Three small motors in a floor robot need the same pinion, so we want 600,000 a year. Each motor has a 2 mm D-shaft with its flat 0.8 mm from the centre. The flat is 3.2 long and ends at a shoulder; a fixed stop stands 3.4 mm from that shoulder.

The pinion drives moulded acetal wheels of module 0.5 and 20° pressure angle: 48 teeth at 15 mm centres with a 2.4 mm face, and 60 teeth at 18 mm with a 3.4 mm face. Both wheels have a profile shift of -0.3. Ratios must be 4:1 and 5:1.

It runs at up to 9,600 rpm in grease. The worst torque is 23 mN m, when the sweeping roller jams.

Both ratios give 12 teeth. At 20° that few would be undercut, which a shift of just under 0.3 avoids. I take +0.3, which also cancels the wheels' -0.3 and keeps the given centres.

The tip is 7.3 mm across and the root 5.05, which leaves 1.5 mm of wall round the bore. The jam puts 23 / 3 = 7.7 N on a tooth, about 17 MPa over 3 mm of width (7.7 / (3 x 0.5 x 0.3)), easy for brass.

Free-cutting brass is turned from 8 mm bar, drilled and parted off. The D is broached and the teeth are hobbed. The bore is 0.04 over the shaft, so the pinion slides on by hand. The flat carries the torque, and shoulder and stop keep it in place with 0.4 mm of float.

CAD program (FreeCAD, mm):

```python
"""Pinion."""

import math
import FreeCAD as App
import Part
from FreeCAD import Vector

PINION = (0.5, 12, 0.3)
PINION_W = 3
PINION_PLAY = 0.04
BACKLASH = 0.1
MOTOR_SHAFT = 2
MOTOR_FLAT = 0.8


def polar(r, angle):
    return Vector(r * math.cos(math.radians(angle)), r * math.sin(math.radians(angle)), 0)


def teeth(module, count, shift):
    """Involute spur gear of 20 degrees, with a tooth on +x."""
    pressure, pitch = math.radians(20), module * count / 2
    base, tip, root = pitch * math.cos(pressure), pitch + module * (1 + shift), pitch - module * (1.25 - shift)
    involute = lambda a: math.tan(a) - a
    width = (math.pi / 2 + 2 * shift * math.tan(pressure) - BACKLASH / 2 / module) / count + involute(pressure)
    half = lambda r: math.degrees(width - involute(math.acos(min(base / r, 1))))
    radii, edges = (root, (max(root, base) + tip) / 2, tip), []
    for k in range(count):
        mid = k * 360 / count
        up, down = [polar(r, mid - half(r)) for r in radii], [polar(r, mid + half(r)) for r in radii[::-1]]
        edges += [Part.Arc(*up).toShape(), Part.LineSegment(up[2], down[0]).toShape(), Part.Arc(*down).toShape(),
                  Part.LineSegment(down[2], polar(root, mid + 360 / count - half(root))).toShape()]
    return Part.Face(Part.Wire(edges))


def d_shaft(length, play=0):
    shaft = Part.makeCylinder((MOTOR_SHAFT + play) / 2, length)
    return shaft.common(Part.makeBox(2 + MOTOR_FLAT + play / 2, 4, length, Vector(-2, -2, 0)))


pinion = teeth(*PINION).extrude(Vector(0, 0, PINION_W))
pinion = pinion.cut(d_shaft(PINION_W, PINION_PLAY))

result = pinion
Part.show(result)
```
